Four water hoops cool the wall of a microwave cavity. This part feeds and drains all four at the back of the cavity. Heights count from the lowest hoop's axis.

- Cavity wall: aluminium cylinder, 720 mm outside. Its foot flange begins at -10 and its upper rim is at 423.
- Hoops: aluminium tube, 18 outside and 14 bore, with axes at heights 0, 180, 277 and 374, at a radius of 369.1. Their ends are cut on radial planes, 32 either side of the middle plane.
- Supply and return hoses: one G1/4 fitting each, with a stud 7 long. They point straight back at height 207, 32 apart.
- G1/4 plugs with studs 8 long may close openings left by machining.
- Water at 4 bar and 20 °C, with an inhibitor for aluminium.
- Ten a year.

The four hoops run in parallel, so the block holds two upright bores of 11.8 mm: one feeds every hoop and the other drains it. An 8 mm hole joins each hoop end to its bore.

It is milled from 6061, which welds to the aluminium wall and hoops. A saddle of radius 360.1 fits the wall. The sides slant along radial planes, so the hoops' square ends butt flat on them.

The long bores are gun-drilled from above and stop 6 short of the bottom, so only their tops need plugs. The block rises 18 above the top hoop's axis. That leaves 4 between the 10 deep plug thread and the highest feed hole.

A depth of 34 puts 16 of metal behind each bore, enough for the hose ports' 10 deep threads. About 6 remains toward the cavity wall. Pressure hardly matters there: 0.4 × 5.9 / 6.3 = 0.4 MPa.

CAD program (FreeCAD, mm):

```python
"""Upper header."""

import math
import FreeCAD as App
import Part
from FreeCAD import Vector

X, Y, Z = Vector(1, 0, 0), Vector(0, 1, 0), Vector(0, 0, 1)
SIDES = (-1, 1)
G14 = 13.16
UPPER_R = 360
UPPER_HOOPS, UPPER_HOOP_D = (1577, 1757, 1854, 1951), 18
HEADER_W = 64
HEADER_T = 34
HEADER_END = 10
HEADER_BORE, HEADER_FEED_D = 11.8, 8


def at(point, up=Z):
    """A place with its z toward up."""
    along = X if abs(up.z) > 0.999 else Z.cross(up)
    return App.Placement(point, App.Rotation(along, up.cross(along), up, "ZXY"))


def polar(r, azimuth, z=0):
    return Vector(r * math.cos(math.radians(azimuth)), r * math.sin(math.radians(azimuth)), z)


def rods(d, starts, way, length):
    shapes = []
    for p in starts:
        rod = Part.makeCylinder(d / 2, length)
        rod.Placement = at(p, way)
        shapes.append(rod)
    return shapes


def drill(shape, d, mouths, way, depth):
    return shape.cut(rods(d, mouths, way, depth))


def prism(points, z, length):
    corners = [Vector(x, y, z) for x, y in points]
    return Part.Face(Part.makePolygon(corners + corners[:1])).extrude(Z * length)


def hoop_radius(r, d):
    return r + d / 2 + 0.1


def hoop_gap(r, d):
    return math.degrees(math.asin(HEADER_W / 2 / hoop_radius(r, d)))


def header_ports(r, hoops):
    return [Vector(s * HEADER_W / 4, r + HEADER_T, (hoops[0] + hoops[-1]) / 2 + 20) for s in SIDES]


r = UPPER_R
d = UPPER_HOOP_D
hoops = UPPER_HOOPS

# One bore feeds the hoops and one drains them; z = 0 at the lowest hoop
top = hoops[-1] - hoops[0] + HEADER_END + 8
gap = hoop_gap(r, d)
half = [(y * math.tan(math.radians(gap)), y) for y in (r - 4, r + HEADER_T)]
header = prism(half + [(-x, y) for x, y in half[::-1]], -HEADER_END, top + HEADER_END)
header = header.cut(Part.makeCylinder(r + 0.1, top + HEADER_END, Vector(0, 0, -HEADER_END)))  # saddle
bores = [Vector(s * HEADER_W / 4, r + 12, top) for s in SIDES]
header = drill(header, HEADER_BORE, bores, -Z, top + 4)
header = drill(header, G14, bores, -Z, 10)
for s in SIDES:
    feeds = [polar(hoop_radius(r, d), 90 - s * gap, z - hoops[0]) for z in hoops]
    header = drill(header, HEADER_FEED_D, feeds, polar(-s, -s * gap), HEADER_W / 4)
ports = [p - Z * hoops[0] for p in header_ports(r, hoops)]
header = drill(header, G14, ports, -Y, 10)
header = drill(header, HEADER_BORE, ports, -Y, HEADER_T - 12)

result = header
Part.show(result)
```
